In a motor's spring-applied brake, this is the plate that moves. Six springs push it 0.2 mm onto a friction disc with 612 N; a 24 V magnet pulls it back.

All sizes are about the shaft's axis. The magnet is 106 across, with its coil in a groove from 60 to 84. The springs are 8 mm thick, on a 95 circle, every 60 degrees from 0. The friction ring spans 73 to 86.5. A hub 42 across turns inside the plate, and the housing round it is 110.

Three fixed pins, 7 mm thick, stand on the 95 circle at 30, 150 and 270 degrees. They guide the plate and must keep it from turning against 9.8 N m. The pins' length will be matched to your thickness. 8,000 a year.

The plate has to carry flux as well as force, so it is mild steel, as wide as the magnet at 106 mm. At 6 mm thick it offers π × 60 × 6 = 1,130 mm² at the coil's inner edge, close to the 1,300 mm² of inner pole that it covers. The 44 mm bore clears the hub by 1 mm.

Three notches, 7.4 wide and open at the rim, run on the pins. Each takes 9.8 / 0.0475 / 3 = 69 N. They stop at a radius of 43.8, just outside the friction ring, so the lining is backed all round. The springs press on solid plate between them. The notch mouths are rounded by 2.5.

A compound die blanks it in one stroke. Both faces are then ground, since a bow would eat into a 0.2 mm gap.

CAD program (OpenSCAD, mm):

```openscad
// Armature.

$fn = 360;

BRAKE_D = 106;
BRAKE_PCD = 95;
ARMATURE_T = 6;
ARMATURE_BORE = 44;
SPACER_D = 7;
SPACER_PLAY = 0.4;
SPACER_ANGLES = [30, 150, 270];
FILLET_R = 2.5;
eps = 0.01;

module spacer_slot() {
    hull()
        for (x = [0, SPACER_D])
            translate([BRAKE_PCD / 2 + x, 0])
                circle(d = SPACER_D + SPACER_PLAY);
}

module armature_outline() {
    offset(r = FILLET_R)
        offset(delta = -FILLET_R)
            difference() {
                circle(d = BRAKE_D);
                for (a = SPACER_ANGLES)
                    rotate(a)
                        spacer_slot();
            }
}

difference() {
    linear_extrude(height = ARMATURE_T)
        armature_outline();
    translate([0, 0, -eps])
        cylinder(d = ARMATURE_BORE, h = ARMATURE_T + 2 * eps);
}
```
